An encoder's shaft is screwed rigidly into a servo motor's shaft. Its body still has to be kept from turning, without loading its small bearings.
- Datum: shaft axis. The encoder has two pads 5.4 across with M2.5 threads, at x 0, y ±13.2.
- The motor's rear shield has two M3 threads at x ±21.1, y 0. The part lies between these seats and the pads.
- Shaft run-out at the encoder: up to 0.05. The shaft also moves about 0.07 along its axis as the motor warms.
- The body's angle must be adjustable by 4° each way, then locked.
- The encoder's shaft, 8 across, turns through the middle.
- A bundle of leads 4.8 across passes at radius 20.8, 24° from the x axis, and must stay clear at every setting.
- 10,000 a year.

Stiff in rotation, soft in every other direction: a flat spring can do both if its arms are pulled lengthwise by torque and bent by everything else.

I stamp it from 0.3 mm hard 301 strip, with no forming. Slits 0.9 wide free eight arms, each 0.6 wide, round a stiff middle. Four lead to the encoder's pads and give along y; four lead to the ears and give along x. All bend easily along the axis. Each arm is about 8.6 long, so four together have 4 × 12EI/L³, near 80 N/mm, and 0.05 of run-out puts about 4 N on the encoder's bearings.

The ears carry curved slots, 3.2 wide, for ±4° of setting. They are 9 wide, which at full travel still leaves about 0.2 to the leads. A 10 mm hole passes the shaft, and the slit corners are rounded against cracks.

CAD program (CadQuery, mm):

```python
"""Encoder torque plate. A stiff middle hangs on eight spring arms: four to the encoder's pads give along y, four to the ears along x, and all along the axis.
Turning pulls the arms lengthwise, so it stays stiff. The ears' slots set the commutation angle."""

import math

import cadquery as cq

ENCODER_HOLES = 13.2
ENCODER_PAD_D = 5.4
SPRING_T = 0.3
SPRING_EARS = 21.1
SPRING_EAR_FROM = 15.5
SPRING_EAR_END = 23.7
SPRING_EAR_W = 9
SPRING_NECK_W = 4
SPRING_BORE, SPRING_ARM_W, SPRING_SLIT, SPRING_SLIT_L, SPRING_R, SPRING_SET = 10, 0.6, 0.9, 22, 0.4, 4
ENCODER_PLACES = [(0, j * ENCODER_HOLES) for j in (1, -1)]


def rounded_outline(corners):
    """A plate through (x, y, corner radius) points."""
    outline = cq.Workplane("XY").polyline([(x, y) for x, y, _ in corners]).close().extrude(SPRING_T)
    for x, y, r in corners:
        if r:
            outline = outline.edges("|Z").edges(cq.selectors.NearestToPointSelector((x, y, SPRING_T / 2))).fillet(r)
    return outline


def both_sides(half):
    return half + [(x, -y, r) for x, y, r in half[::-1]]


def polar(radius, angle):
    return radius * math.cos(math.radians(angle)), radius * math.sin(math.radians(angle))


side, slit_at = 2 * ENCODER_HOLES + SPRING_ARM_W, ENCODER_HOLES - (SPRING_ARM_W + SPRING_SLIT) / 2
pads = cq.Workplane("XY").pushPoints(ENCODER_PLACES).circle(ENCODER_PAD_D / 2).extrude(SPRING_T)
arm_slits = cq.Workplane("XY").polarArray(slit_at, 0, 360, 4).slot2D(SPRING_SLIT_L, SPRING_SLIT, 90).extrude(SPRING_T)
slits = (
    cq.Workplane("XY")
    .pushPoints(ENCODER_PLACES)
    .circle(ENCODER_PAD_D / 2 + SPRING_SLIT)
    .extrude(SPRING_T)
    .intersect(cq.Workplane("XY").box(side, 2 * slit_at, SPRING_T, centered=(True, True, False)))
    .union(arm_slits)
    .cut(pads)
    .edges("|Z")
    .filter(lambda e: abs(e.Center().x) < ENCODER_PAD_D and abs(e.Center().y) > slit_at - SPRING_SLIT)
    .fillet(SPRING_R)
)

edge, neck, ear = side / 2, SPRING_NECK_W / 2, SPRING_EAR_W / 2
half = both_sides([(edge, -edge, 2), (edge, -neck, 2 * SPRING_R), (SPRING_EAR_FROM, -neck, 2 * SPRING_R), (SPRING_EAR_FROM, -ear, 1.5), (SPRING_EAR_END, -ear, 2)])

inner, outer = SPRING_EARS - 3.2 / 2, SPRING_EARS + 3.2 / 2
ear_slot = (
    cq.Workplane("XY")
    .moveTo(*polar(outer, -SPRING_SET))
    .threePointArc((outer, 0), polar(outer, SPRING_SET))
    .tangentArcPoint(polar(inner, SPRING_SET), relative=False)
    .threePointArc((inner, 0), polar(inner, -SPRING_SET))
    .tangentArcPoint(polar(outer, -SPRING_SET), relative=False)
    .close()
    .extrude(SPRING_T)
)

spring = (
    rounded_outline(half + [(-x, -y, r) for x, y, r in half])
    .union(pads)
    .edges("|Z")
    .filter(lambda e: abs(e.Center().x) < ENCODER_PAD_D and abs(abs(e.Center().y) - edge) < 0.01)
    .fillet(2 * SPRING_R)
    .cut(slits)
    .faces(">Z")
    .workplane(origin=(0, 0, 0))
    .hole(SPRING_BORE)
    .pushPoints(ENCODER_PLACES)
    .hole(2 * 1.35)
    .cut(ear_slot)
    .cut(ear_slot.rotate((0, 0, 0), (0, 0, 1), 180))
)

result = spring
```
